Each time a pool robot's pump pauses, a small sprung bar must push the hanging flap of its water valve past the middle and prop it there. Measure from the bar's pivot. The flap is 2.5 mm thick and 64 long, hinged 53 mm above and 41 mm to the side; with the bar 5° above horizontal, the flap must stand 5° past centre. Standing at 86°, the bar must be caught by a shoe whose underside is 41.2 mm above the pivot, with about 3 mm of overlap. With the pump running, a stream of 2.4 m/s in a 52 mm bore folds the bar back to about 155°, and 175° must be free. It turns in a pocket 30 mm wide with 4.4 mm sockets, 5.5 deep, at both ends. A torsion spring of 1 to 5 N mm, 6 mm inside its coil, lies 5.3 to 10.3 mm off the middle and pushes with its leg 12 mm from the pivot. Two go in each robot, and either must fit both places: 40,000 a year.

Reach comes first: a blade that ends 44.2 mm from the pivot props the flap 5° past centre and also overlaps the shoe by 3 mm when it stands up. It is 10 mm wide and 3 thick with a round tip, which slides on flap and shoe.

The stream must beat the spring. On the upright blade, 2.4 m/s gives about 1.5 N at 22 mm, or 33 N mm against 5 at most. That bends the blade to only 2 MPa.

I mould it in acetal, which slides well in wet plastic sockets, with its trunnions in one piece. They are 4 mm thick and 39.4 mm over their ends. Between them a 5.4 mm arbor carries the coil and fills the pocket but for 0.3 mm a side. A 2.5 mm peg, 12 mm out, takes the spring's leg. Peg and arbor stand out on both sides, so the bar can go in either way round, and the mould parts in its middle plane.

CAD program (FreeCAD, mm):

```python
"""Lock bar. Its blade points along +y from the pivot."""

import FreeCAD as App
import Part
from FreeCAD import Vector

PIVOT_D = 4
LOCK_L = 44.2
LOCK_W = 10
LOCK_T = 3
LOCK_PEG = 12
LOCK_POCKET_X = 15


def hole(d, x0, x1, y=0):
    return Part.makeCylinder(d / 2, x1 - x0, Vector(x0, y, 0), Vector(1, 0, 0))


collar = LOCK_POCKET_X - 0.3

x, r = -LOCK_W / 2, LOCK_T / 2
a = Vector(x, 0, -r)
b = Vector(x, LOCK_L - r, -r)
tip = Vector(x, LOCK_L, 0)
c = Vector(x, LOCK_L - r, r)
d = Vector(x, 0, r)
profile = Part.Wire([
    Part.LineSegment(a, b).toShape(),
    Part.Arc(b, tip, c).toShape(),
    Part.LineSegment(c, d).toShape(),
    Part.LineSegment(d, a).toShape(),
])
blade = Part.Face(profile).extrude(Vector(LOCK_W, 0, 0))

part = blade.multiFuse([
    hole(PIVOT_D, -collar - 5, collar + 5),
    hole(5.4, -collar, collar),  # arbor for the spring
    hole(2.5, -12.5, 12.5, LOCK_PEG),  # peg for the spring's leg
])

result = part.removeSplitter()
Part.show(result)
```
